A gripper hangs on three flat belts. An anchor on the gripper holds each belt's end, and is raised or lowered to level the gripper. Millimetres: z up from the anchor's base, x and y from the belt's line of pull.

- Belt: 12 wide across y, 0.6 thick. It comes down at x 0, turns round a wedge, and leaves over the top toward +x.
- Wedge: 12 wide. Its round end, radius 3.5, is centred at x 3.8, z 18.5. One flank is upright along the belt; the other leans 12°, so that the wedge narrows upward.
- Belt and wedge go in from +y. A plate with M3 screws at x −4.5 and 11.5, z 27, then closes that side.
- Below: an M6 stud on the line of pull, 8 deep, set ±4 by nuts.
- Room at mid-setting: a cover at z 38, wall x −10.9, inner radius 5.
- A snag pulls with up to 458 N.
- 900 a year.

I let the pull itself hold the belt. The socket follows the wedge with room for one ply on each side and narrows upward, so the load draws the wedge tighter. At a friction of 0.3 the squeeze is about 458 / (sin 12° + 2 × 0.3) = 570 N.

The anchor is milled from aluminium 6061-T6. Its socket is open to one side, so a cutter reaches all of it at a depth of 12.6 mm, and the fitter can lay the belt round the wedge in plain sight.

The 5.7 mm back wall joins the two cheeks. Even without the closing plate it would see 570 × 9.15 = 5.2 N m, about 47 MPa of bending.

The height is 33 mm: the cover at 38, less 4 of levelling and 0.6 of belt, allows 33.4. The mouth has a 3 mm radius where the tail bends out. Stud and belt lie on one line, so the pull doesn't tip the anchor.

CAD program (CadQuery, mm):

```python
"""Belt anchor. A wedge socket on a levelling stud. The pull draws the wedge up, and both plies of the belt are squeezed with 1.2 times the pull or more."""

import math
import cadquery as cq

BELT_W = 12
BELT_T = 0.6
ANCHOR_X, ANCHOR_Y, ANCHOR_H, ANCHOR_FLOOR, ANCHOR_THREAD = (-8, 15), (-12, BELT_W / 2 + 0.3), 33, 12.5, 8
ANCHOR_SCREWS = [(-4.5, 27), (11.5, 27)]
WEDGE_R = 3.5
WEDGE_Z = 18.5
WEDGE_ANGLE = 12


def wedge_flank(off, z):
    """The point at the height z on the wedge's slanted flank, or on a line that lies so far off it."""
    across, rise = math.cos(math.radians(WEDGE_ANGLE)), math.sin(math.radians(WEDGE_ANGLE))
    return (BELT_T / 2 + WEDGE_R + (WEDGE_R + off - (z - WEDGE_Z) * rise) / across, z)


upright, over = -BELT_T / 2, ANCHOR_H + 1
lip = wedge_flank(BELT_T, ANCHOR_H)
socket = (
    cq.Workplane("XZ")
    .polyline([(upright, over), (upright, ANCHOR_FLOOR), wedge_flank(BELT_T, ANCHOR_FLOOR), lip, (ANCHOR_X[1], ANCHOR_H), (ANCHOR_X[1], over)])
    .close()
    .extrude(ANCHOR_Y[1], both=True)
    .edges("|Y").edges("<Z").fillet(2.5)
    .edges(cq.selectors.NearestToPointSelector((lip[0], 0, lip[1]))).fillet(3)
)

thread = cq.Workplane("XY").circle(6 / 2).extrude(ANCHOR_THREAD + 3)
screws = (
    cq.Workplane("XZ", origin=(0, ANCHOR_Y[1], 0))
    .pushPoints(ANCHOR_SCREWS)
    .circle(3 / 2)
    .extrude(9, both=True)
)

result = (
    cq.Workplane("XY")
    .box(ANCHOR_X[1] - ANCHOR_X[0], ANCHOR_Y[1] - ANCHOR_Y[0], ANCHOR_H, centered=False)
    .translate((ANCHOR_X[0], ANCHOR_Y[0], 0))
    .cut(socket)
    .cut(thread)
    .cut(screws)
)
```
